- Carries the torque of a hand crank down into a valve spindle. Depths are from the top of the bearing nut that it passes through.
- Bearing nut: 10 mm bore, head 24 mm across.
- Spindle: its collar's rim lies 18.5 mm down, with a socket of 10 mm bore to 27 mm and a 4 mm cross hole at 22.5 mm. The spindle has 0.2 mm of end play.
- Crank arm: a flat bar 6 mm wide and 8 mm high. It reaches 12 mm behind the axis and has an M4 thread across it, 4.5 mm behind the axis at mid-height.
- Torque: 4.5 Nm in work, 11 Nm at worst.
- The arm must come off without disturbing the spindle.
- In air; 600 a year.

Shaft and arm holder are one piece, turned from 42CrMo4 bar and blackened. The 9.95 mm shaft turns in the bearing nut and ends 0.5 mm above the socket's floor. At 11 Nm it sees 57 MPa in shear, and more beside its cross hole.

A 4 mm pin joins it to the spindle. The pin carries 1.1 kN on each side of the shaft, or 88 MPa. It is a press fit in the hub's hole.

Above a 2.5 mm disc, two milled cheeks hold the arm. They stand only behind the axis, so the arm runs out freely in front. The slot is 6.3 mm wide, so the arm drops in. An M4 screw through the cheeks draws it against one of them and takes out the play. Removing that screw frees the arm alone. The disc runs 0.4 mm above the nut, more than the end play, so they never rub.

The part in FreeCAD (millimetres):

```python
"""Hub. z = 0 is the underside of its disc, 0.4 above the top of the bearing nut; the arm runs out toward +Y."""

import FreeCAD as App
import Part
from FreeCAD import Vector

RUNNING = 0.05
PIN_TIGHT = 0.03
BOSS_H = 147
CROSS_D = 4
SHAFT_D = 10
COLLAR_H = 10
COLLAR_PIN = 6
THRUST_H = 2
GLAND_L = 9
GLAND_NOSE = 3.5
HUB_D = 24
GLAND_H = 4
HUB_T = 2.5
CHEEK_X = 8.5
ARM_SCREW_Y = -4.5
ARM_W = 6
ARM_T = 8
ARM_PLAY = 0.3
END_PLAY = 0.2
COLLAR_Z = BOSS_H - GLAND_L - GLAND_NOSE - THRUST_H - COLLAR_H
HUB_Z = BOSS_H + GLAND_H + 2 * END_PLAY
SHAFT_L, SHAFT_PIN = HUB_Z - COLLAR_Z - 2, HUB_Z - COLLAR_Z - COLLAR_PIN

X = Vector(1, 0, 0)

shaft = Part.makeCylinder((SHAFT_D - RUNNING) / 2, SHAFT_L, Vector(0, 0, -SHAFT_L))
shaft = shaft.makeChamfer(0.5, [e for e in shaft.Edges if e.BoundBox.ZMax < -SHAFT_L + 0.01])

# cheeks
left, right = -ARM_W / 2, ARM_W / 2 + ARM_PLAY  # the screw draws the arm against the left one
cheeks = [
    Part.makeBox(left + CHEEK_X, HUB_D, ARM_T, Vector(-CHEEK_X, -HUB_D, HUB_T)),
    Part.makeBox(CHEEK_X - right, HUB_D, ARM_T, Vector(right, -HUB_D, HUB_T)),
]
room = Part.makeBox(2 * HUB_D, 2 * HUB_D, ARM_T, Vector(-HUB_D, -HUB_D, HUB_T))
for cheek in cheeks:
    room = room.cut(cheek)

hub = Part.makeCylinder(HUB_D / 2, HUB_T + ARM_T).cut(room)
hub = hub.fuse(shaft)
hub = hub.cut(Part.makeCylinder((CROSS_D - PIN_TIGHT) / 2, HUB_D, Vector(-HUB_D / 2, 0, -SHAFT_PIN), X))
hub = hub.cut(Part.makeCylinder(4.5 / 2, HUB_D, Vector(-HUB_D / 2, ARM_SCREW_Y, HUB_T + ARM_T / 2), X))

result = hub
Part.show(result)
```
